A small walking robot of 2 kg needs a waist that joins its two legs to its trunk.

- Datum: a left-to-right line through the centres of all the fixings. Each fixing is four M3 holes on a 14 mm circle.
- Below, two hip units bolt on at 35 mm either side of the middle.
- Above, a chest bracket bolts on in the middle and two shoulder brackets at 35 mm either side.
- The chest's front face lies 31.5 mm ahead of the datum line, and the waist should be flush with it.
- The chest's screws go in from below, with the waist already in one piece.
- A voltage regulator of 52 x 24 x 13 mm must sit inside, held by a cable tie. Bolts may stand 4 mm into that space from above and below.
- On one leg, a hip fixing carries 20 N and a moment of 1 N m about the left-to-right axis.
- 400 a year, used indoors.

Two decks and a space between them make a channel, so this is one bent piece of 2 mm 6061-T4, laser cut and black anodised. 400 a year would not repay a tool.

The web stands at the front, flush with the chest. The channel is 29 mm high, 25 mm inside. With bolts standing 4 mm in from both decks, 17 mm is left for the 13 mm regulator. Its tie passes through two web holes 14 mm apart.

The decks are 45 mm deep, which leaves 4.9 mm behind the rear screw holes. The 90 mm length leaves 1.4 mm outside the last ones. A 20 mm opening in the lower deck lets a driver reach the chest's screws.

The lower deck is a cantilever from its bend. Half its length, 45 mm, carries 20 N × 27.5 mm + 1,000 N mm = 1,550 N mm. Over a section modulus of 45 × 2² / 6 = 30 mm³ that is 52 MPa, about half the alloy's yield.

The web is weaker. Its mid-plane is 30.5 mm from the datum line, so half of it carries 20 N × 30.5 mm + 1,000 N mm = 1,610 N mm. Three hole patterns in the web, like those in the decks, would leave only 23.4 mm of that half's 45 mm at mid-height, or 15.6 mm³. That is 103 MPa against a yield of 110 MPa, too little in hand for a load that comes with walking. So the web has only the middle pattern, which the regulator's tie uses: 37.8 mm remain, or 25.2 mm³, and the stress is 64 MPa.

The part in build123d (millimetres):

```python
"""Waist beam. The web's front face lies on z = 0 and z runs back, so the datum line is at z = 31.5; the flange at +y is the upper deck."""

from build123d import *

T = 2
BEND_R = 2
CORNER = T + BEND_R  # a bend ends this far from the outer face
PATTERN_R = 7
CENTRE_HOLE = 8  # a plain hole in the middle of each pattern
M3_HOLE = 3.2
U_REACH = 31.5  # datum line from the web's front face
BEAM_L = 90
BEAM_H = 29
BEAM_D = 45
BEAM_ROUND = 5
BEAM_ACCESS = 20  # lets a driver reach the chest's screws
LEG_X = 35
FROM_EDGE = (Align.CENTER, Align.MIN)


def pattern(centre=CENTRE_HOLE, turn=0):
    """The kit's hole pattern."""
    with BuildSketch() as holes:
        Circle(centre / 2)
        with PolarLocations(PATTERN_R, 4, turn):
            Circle(M3_HOLE / 2)
    return holes.sketch


def channel(y0, y1, rise0, rise1):
    """Section of a sheet that lies on z = 0 from y0 to y1, with either end bent up by its rise."""
    with BuildSketch() as section:
        for inset, mode in ((0, Mode.ADD), (T, Mode.SUBTRACT)):
            a, b = y0 + (inset if rise0 else -CORNER * 2), y1 - (inset if rise1 else -CORNER * 2)
            with Locations(((a + b) / 2, inset)):
                RectangleRounded(b - a, 200, CORNER - inset, align=FROM_EDGE, mode=mode)
        middle = (y0 + y1) / 2
        left, right = rise0 or CORNER, rise1 or CORNER
        steps = [(y1, right), (middle, right), (middle, left), (y0, left)] if left != right else [(y1, right), (y0, left)]
        Polygon((y0, 0), (y1, 0), *steps, align=None, mode=Mode.INTERSECT)
    return Plane.YZ * section.sketch


half = BEAM_H / 2
with BuildPart() as beam:
    extrude(channel(-half, half, BEAM_D, BEAM_D), amount=BEAM_L / 2, both=True)
    fillet(beam.edges().filter_by(Axis.Y).group_by(Axis.Z)[-1], BEAM_ROUND)
    with BuildSketch():  # one pattern, for the regulator's tie: more would weaken the web
        add(pattern())
    extrude(amount=T, mode=Mode.SUBTRACT)
    with BuildSketch(Plane.XZ):
        with Locations((0, U_REACH)):
            with GridLocations(LEG_X, 0, 3, 1):
                add(pattern())
    extrude(amount=half, both=True, mode=Mode.SUBTRACT)
    with BuildSketch(Plane.XZ):
        with Locations((0, U_REACH)):
            Circle(BEAM_ACCESS / 2)
    extrude(amount=half, mode=Mode.SUBTRACT)

result = beam.part
```
